Behind the backrest of a chair scale, this bracket joins the two push-handle tubes and holds the indicator between them. Take the datum midway between the tubes' axes, at the underside of the indicator, with z up along their slope and y to the back. The tubes are steel, 32 mm across, stand at x ±109 there and spread by 9° upwards. The indicator measures 170 x 130 mm, centred at y -28, and has M4 threads in its underside at x ±72, y -64 and -4. Below it, a battery cover at x ±54, y -89 to -19 must come off downwards, and a socket and a cable gland, up to 18 mm across, stick out at x ±51, y -9. The indicator weighs under 1 kg, and carers press its keys and push the chair by the tubes. 3,000 a year.

The job needs a flat seat for the case and an upright face for the tubes, so one sheet with one bend does it: mild steel S235, 3 mm thick, laser cut and bent to an inside radius of 3 mm. Steel can be welded to steel handle tubes.

The flange stands against the back of both tubes, at y 16. It reaches x ±118, past the tubes' axes, so that there is a groove to weld in, and its wide part gives about 32 mm of weld on each. Its ends slant as the tubes spread.

A full shelf would cover the battery cover, socket and gland. The shelf is therefore a fork: two prongs 22 mm wide, from x 62 to 84, which carry the screws in 4.5 mm holes and leave 124 mm open between them. The prongs end 10 mm beyond the front holes.

CAD program (CadQuery, mm):

```python
"""Indicator bracket."""

import math

import cadquery as cq

CLEAR = {4: 4.5, 6: 6.6, 8: 9}
SIDES = (-1, 1)
HANDLE_D = 32
BRACKET_T, BRACKET_R, BRACKET_CORNER, FLANGE_HALF, FLANGE_H = 3, 3, 4, 118, 48
SHELF_HALF, SHELF_FRONT, FORK_HALF, FORK_ROOT = 84, -74, 62, 2  # the shelf is a fork round battery cover, socket and gland
CASE_Y = -28  # the case stands between the tubes, ahead of the grips
CASE_BOLTS = [(s * 72, y) for s in SIDES for y in (-36, 24)]


def both_sides(line):
    return [(-x, z) for x, z in reversed(line)] + line


def bracket_outlines():
    """The corners of the bracket's upright flange, (x, z), and of its shelf, (x, y), each from the bend round to the bend."""
    top, bend = -BRACKET_T - BRACKET_R, HANDLE_D / 2 - BRACKET_R
    flange = [(FLANGE_HALF - 5, -FLANGE_H), (FLANGE_HALF, top - 10), (SHELF_HALF, top - 10), (SHELF_HALF, top)]
    shelf = [(FORK_HALF, FORK_ROOT), (FORK_HALF, SHELF_FRONT), (SHELF_HALF, SHELF_FRONT), (SHELF_HALF, bend)]
    return both_sides(flange), both_sides(shelf)


flange, shelf = bracket_outlines()
y, z = shelf[0][1], flange[0][1]

inner, outer = BRACKET_R, BRACKET_R + BRACKET_T
c = math.sqrt(0.5)
bend = (
    cq.Workplane("YZ", origin=(0, y, z))
    .moveTo(0, inner)
    .lineTo(0, outer)
    .threePointArc((outer * c, outer * c), (outer, 0))
    .lineTo(inner, 0)
    .threePointArc((inner * c, inner * c), (0, inner))
    .close()
    .extrude(SHELF_HALF, both=True)
)

upright = (
    cq.Workplane("XZ", origin=(0, HANDLE_D / 2, 0))
    .polyline(flange)
    .close()
    .extrude(-BRACKET_T)
    .edges("|Y")
    .filter(lambda e: e.Center().z < z - 1)
    .fillet(BRACKET_CORNER)
)

fork = (
    cq.Workplane("XY")
    .polyline(shelf)
    .close()
    .extrude(-BRACKET_T)
    .edges("|Z")
    .filter(lambda e: e.Center().y < y - 1)
    .fillet(BRACKET_CORNER)
    .faces(">Z")
    .workplane(origin=(0, 0, 0))
    .pushPoints([(u, CASE_Y + v) for u, v in CASE_BOLTS])
    .hole(CLEAR[4])
)

result = bend.union(upright).union(fork)
```
